A link ties the two shells of a grab together. This is the pin at its lower end, 80 a year.

Datum: the link's middle plane. Two lever eyes lie from 51 to 101 mm to each side, with hardened bushes 42 mm long at their middle. Outside them are the link's two bars, 102 to 142 mm to each side, bored 75 mm. The bushes measure 74.93 mm inside when fitted.

With one shell stalled the link pulls 760 kN. The levers swing about 60 degrees on the pin, in dust and grease; the pin itself must stay still in the link. An 8 mm lock plate is bolted to the outer face of one bar, with its edge 27.5 mm from the pin's axis.

On that side nothing may stand more than 18 mm past the bar. On the other side the pin must not stand out at all. It is drawn for service from the lock plate's end.

Bending settles the steel. Each bar pulls 380 kN at 122 mm from the middle and each lever holds at 76 mm, so the pin bends with 380 × 46 = 17,480 kNmm. At 74.8 mm diameter that is 425 MPa. 42CrMo4, which yields at 650, carries it; a 60 mm pin would see about 825.

The pin is turned, induction-hardened for the bushes and ground. The diameter leaves 0.13 mm of play in them.

It is 299.5 mm long: it ends 0.5 mm inside the outer face of one bar and stands 16 mm proud of the other. In the proud end a slot 8.3 mm wide takes the lock plate, which stops both turning and sliding. The slot is cut to a flat 27.5 mm from the axis, outside the loaded length, and 7.7 mm of pin remains beyond it. The slot's 0.3 mm of slack lets the pin slide by as much toward its other end. Flush with the bar, that end would then stand out 0.3 mm, where it must not stand out at all; 0.5 mm short, it stays at least 0.2 mm inside.

The proud end has an M16 thread, 24 mm long, for a puller. Both ends are chamfered to enter the bores.

CAD program (CadQuery, mm):

```python
"""Lower pin. z = 0 is the outer face of the bar without the lock plate, 142 mm from the link's middle plane; +z points to the lock plate's end."""

import math
import cadquery as cq

LOWER_PIN_D = 75
PIN_PLAY = 0.2
PIN_PROUD = 16
PIN_SHORT = 0.5  # the other end stays inside its bar, though the lock plate's slot has 0.3 of slack
PIN_CHAMFER = 3
PULLER = (16, 24, 30)  # thread, its length and its drilled depth, in the proud end
LINK_T = 40
LINK_Y = 102
LOCK_T = 8
LOCK_BITE = 10
PITCH = {3: 0.5, 6: 1, 8: 1.25, 10: 1.5, 12: 1.75, 16: 2, 20: 2.5, 24: 3}


def tan(degrees):
    return math.tan(math.radians(degrees))


def turned(*profile):
    """A round piece, revolved from its half section (radius, z)."""
    return cq.Workplane("XZ").polyline(profile).close().revolve(360, (0, 0), (0, 1))


def tapped(d, pitch, thread, depth):
    """A blind tapped hole: the thread, and the tap drill below it."""
    core = round(d - pitch, 1)
    return turned((0, 1), (0, -depth - core / 2 / tan(59)), (core / 2, -depth), (core / 2, -thread), (d / 2, -thread), (d / 2, 1))


LINK_OUT = LINK_Y + LINK_T
LINK_PIN_TO = 2 * LINK_OUT + PIN_PROUD
LOCK_SLOT = LOCK_T + 0.3


def pin_profile(d, start, end):
    r = (d - PIN_PLAY) / 2
    return [(0, start), (r - PIN_CHAMFER / 2, start), (r, start + PIN_CHAMFER), (r, end - PIN_CHAMFER), (r - PIN_CHAMFER / 2, end), (0, end)]


d = LOWER_PIN_D

# slot for the lock plate, DIN 15058
slot = cq.Workplane("XY").box(d, d, LOCK_SLOT, centered=(False, True, False)).translate((d / 2 - LOCK_BITE, 0, 2 * LINK_OUT))
puller = tapped(PULLER[0], PITCH[PULLER[0]], *PULLER[1:]).translate((0, 0, LINK_PIN_TO))

result = turned(*pin_profile(d, PIN_SHORT, LINK_PIN_TO)).cut(slot).cut(puller)
```
